Design the sprocket that turns a robot's 150 mm front wheel. It sits on the axle's end, 75 mm above the floor.

The motor has a 13-tooth sprocket and runs at 85 rpm; the wheel should turn at about 55. The chain is 081: pitch 12.7 mm, rollers 7.75 mm, 3.3 mm between the inner plates, and plates 9.9 mm high. No part of it may run lower than 25 mm above the floor.

The axle is 12 mm with two flats 10 mm across. A 17 mm spacer backs the sprocket, and an M12 washer and nut clamp it. Torque is 5.8 Nm in use and 17 Nm at stall. The chain runs open in floor dust and is fitted by hand. We need one.

Speed gives the tooth count: 13 x 85 / 55 = 20. The pitch circle is then 81.2 mm, and the chain's plates reach 45.5 mm from the axle, so they pass 29 mm above the floor.

The blank is laser-cut from 3 mm C45, which leaves 0.15 mm on each side between the chain's plates. That alone would catch when the chain comes on slightly askew. The teeth are therefore ground to an 11° taper on both sides from the pitch circle outward, down to about 1.5 mm at the tips. The roller seats have 0.1 mm more radius than the rollers.

The hole is 12.2 mm with flats 10.2 mm apart, an easy fit on the axle. At 17 Nm the flats alone would see about 390 MPa on average, above the 340 or so at which C45 yields, so the nut's clamping must carry part of a stall. At 5.8 Nm they see about 130 MPa. The finish is blackened.

The model, in FreeCAD:

```python
"""Wheel sprocket."""

import math
import FreeCAD as App
import Part
from FreeCAD import Vector

SHAFT_D = 12
SHAFT_FLATS = 10
PITCH = 12.7
ROLLER_D = 7.75
WHEEL_TEETH = 20
SPROCKET_T = 3
TOOTH_TAPER, TAPER_DEPTH = 11, 5  # the side relief of ISO 606, as a straight taper from the pitch circle


def polar(r, angle, centre=Vector(0, 0, 0)):
    return centre + Vector(r * math.cos(math.radians(angle)), r * math.sin(math.radians(angle)), 0)


def pitch_radius(teeth):
    return PITCH / 2 / math.sin(math.pi / teeth)


def double_d(d, across):
    hole = Part.makeCylinder(d / 2 + 0.1, 20, Vector(0, 0, -10))
    return hole.common(Part.makeBox(2 * d, across + 0.2, 20, Vector(-d, -across / 2 - 0.1, -10)))


def plate_wheel(teeth):
    """For 081 chain, with a roller's seat on +x; each flank is struck from the next roller, and the teeth's sides taper to lead the chain on."""
    r, step, seat, flank = pitch_radius(teeth), 360 / teeth, ROLLER_D / 2 + 0.1, 30
    outline = []
    for k in range(teeth):
        here, ahead, chord = polar(r, k * step), polar(r, (k + 1) * step), (k + 0.5) * step + 90
        tips = polar(PITCH - seat, chord + 180 + flank, ahead), polar(PITCH - seat, chord - flank, here)
        outline += [
            Part.Arc(polar(seat, chord - step + 180, here), polar(r - seat, k * step), polar(seat, chord, here)).toShape(),
            Part.Arc(polar(seat, chord, here), polar(PITCH - seat, chord + 180 + flank / 2, ahead), tips[0]).toShape(),
            Part.LineSegment(*tips).toShape(),
            Part.Arc(tips[1], polar(PITCH - seat, chord - flank / 2, here), polar(seat, chord + 180, ahead)).toShape(),
        ]
    wheel = Part.Face(Part.Wire(outline)).extrude(Vector(0, 0, SPROCKET_T))
    rim, relief = r + TAPER_DEPTH, TAPER_DEPTH * math.tan(math.radians(TOOTH_TAPER))
    blank = Part.makeCone(r, rim, relief).multiFuse([
        Part.makeCylinder(rim, SPROCKET_T - 2 * relief, Vector(0, 0, relief)),
        Part.makeCone(rim, r, relief, Vector(0, 0, SPROCKET_T - relief)),
    ]).removeSplitter()
    return wheel.common(blank)


sprocket = plate_wheel(WHEEL_TEETH).cut(double_d(SHAFT_D, SHAFT_FLATS))

result = sprocket
Part.show(result)
```
